Meal falls round a turning shaft, just above its greased taper bearing. We need a fixed cover that keeps the meal out of the bearing and the grease out of the meal.

Heights are from the floor of the iron bowl that surrounds the shaft. The floor has a Ø72 N7 bore, and the bearing's top lies 9.75 mm down in it. Spent grease leaves sideways just above the bearing, so keep at least 2.5 mm open there.

The shaft's collar is Ø44 and turns at 341 rpm. A felt ring, 5 mm wide and 4 mm thick, is to rub on it. Over the cover turns a disc: its underside is 10 mm up inside radius 33, slopes down to 4 mm at radius 43, and stays at 4 mm beyond.

The cover carries no load but the felt's drag. It must hold without screws, since the disc leaves no room for heads. Quantity: 1,000 a year.

With no room for screws, the cover is pressed in. Its spigot is Ø72.05, about 0.07 mm over the bore, and 7 mm long. That leaves 2.75 mm above the bearing for spent grease to escape.

It is turned from thick S235 tube. Spigot, bore and felt groove are cut in one chucking, so the felt runs true to the shaft.

A Ø82 flange, 2 mm thick, stops on the bowl's floor and covers the edge of the bore. From there the top slopes up to 8 mm at Ø64, following the disc's underside at 2 to 3 mm. Meal has to climb through this narrow gap, against the slope, before it reaches the shaft.

The Ø45 hole clears the collar by 0.5 mm all round. What still gets in meets the felt, in a groove of Ø54 × 4 with 2 mm of steel above and below it.

The model, in OpenSCAD:

```openscad
// Dust cover.

$fn = 180;

THRUST_BEARING = [35, 72, 18.25, 17, 15];
COLLAR_D = 44;
SHAFT_FELT = [5, 4];
SHAFT_FELT_Z = 2;

press = THRUST_BEARING[1] / 2 + 0.025;
hole = COLLAR_D / 2 + 0.5;
width = SHAFT_FELT[0];
thickness = SHAFT_FELT[1];

difference() {
    rotate_extrude()
        polygon([
            [press - 4, -7],
            [press - 0.5, -7],
            [press, -6],
            [press, 0],
            [41, 0],
            [41, 2],
            [32, 8],
            [hole, 8],
            [hole, 0],
            [press - 4, 0]
        ]);

    translate([0, 0, SHAFT_FELT_Z])
        cylinder(h = thickness, d = COLLAR_D + 2 * width);
}
```
